Two of these, 156 mm apart, carry the board handle of a toy first-aid case across its open top, and a small aircraft stands on the handle: 0.75 N on each. Take the top of the case's flanges and the middle of its depth as datum. The flanges are thin board and reach from 34 to 48 mm out, front and back. The lid's two flaps lie on the part, at most 1.5 mm above the flanges, and are riveted to it with 3.4 mm pins 41 mm out. They then curve up and run parallel, 1.5 mm apart, from 13.1 mm up; the part is glued between them there. Under the part, each pin is held by a ring 6.4 mm across and 1.5 mm thick, which drops into a 6.9 mm hole in the flange. Dressings fill the case to 20 mm below the flanges. 200,000 a year.

This is a beam with an upright in its middle, moulded in ABS.

The sole is 0.9 mm thick, which keeps the lid low, and 5 mm wide, with 9 mm pads round the rivet holes. Alone it would be far too weak: 0.75 N in the middle of the 82 mm between the rivets would bend it by about 13 mm. A rib 3 mm deep underneath raises the second moment from 0.3 to 9 mm⁴. The sag drops to about 0.5 mm, and the stress is about 5 MPa. The rib ends 33.5 mm out, so it fits between the flanges.

The tongue is 7 x 1.5 mm at its root and reaches 16 mm into the parallel part of the plies. Half a degree of draft thins it toward its tip, which also helps it in. A gusset 0.9 mm thick stands in the flare below, where the tongue would otherwise bend at its root.

The part in build123d (millimetres):

```python
"""Handle foot."""

import math
from build123d import *

DRAFT = 1
CASE_D = 98
CASE_H = 150
CARD = 0.2
RIM_T = 1
FLANGE = 14
FLAP_BEND = 12
CORE_T, TONGUE_W, TONGUE_L = 1.5, 7, 16  # between the handle's plies
STUDS = (78, 41)
STUD_HOLE = 3.5
SOLE_T, SOLE_W, SOLE_RIB = 0.9, 5, 3  # the handle's feet


def tan(degrees):
    return math.tan(math.radians(degrees))


def rib(a, b, root, tip, t, draft=DRAFT):
    """A rib with round ends from a to b, t thick at its tip."""
    with BuildPart() as part:
        with BuildSketch(Plane.XY.offset(root)):
            SlotCenterPoint(((a[0] + b[0]) / 2, (a[1] + b[1]) / 2), b, t + 2 * abs(tip - root) * tan(draft))
        raised(tip - root, draft)
    return part.part


def raised(height, draft, mode=Mode.ADD):
    """Extrudes the sketch just drawn, up or down, narrowing by the draft."""
    return extrude(amount=abs(height), dir=(0, 0, math.copysign(1, height)), taper=draft, mode=mode)


WRAP_Y = CASE_D / 2 - RIM_T
LID_Z = CASE_H + SOLE_T
HANDLE_LOW = LID_Z + CARD + FLAP_BEND

# Riveted under both flaps, it spans the case from front to back; its tongue is glued between the plies
y, reach = STUDS[1], WRAP_Y - FLANGE - 1
with BuildPart() as foot:
    with BuildSketch():
        Rectangle(SOLE_W, 2 * y)
        with Locations((0, -y - 1.5), (0, y + 1.5)):
            RectangleRounded(9, 2 * (WRAP_Y - y - 1.5), 2.5)
        with Locations((0, -y), (0, y)):
            Circle(STUD_HOLE / 2, mode=Mode.SUBTRACT)
    extrude(amount=SOLE_T)
    add(rib((0, -reach), (0, reach), 0, -SOLE_RIB, SOLE_T))
    with BuildSketch(Plane.XY.offset(SOLE_T)):
        Rectangle(TONGUE_W, CORE_T)
    raised(HANDLE_LOW + TONGUE_L - LID_Z, 0.5)
    with BuildSketch(Plane.YZ):  # gusset in the flare of the plies
        Polygon((-6.5, SOLE_T), (6.5, SOLE_T), (0, SOLE_T + 7.5), align=None)
    extrude(amount=SOLE_T / 2, both=True)
    with BuildSketch():
        Rectangle(TONGUE_W, CORE_T)
    extrude(amount=SOLE_T)

result = foot.part
```
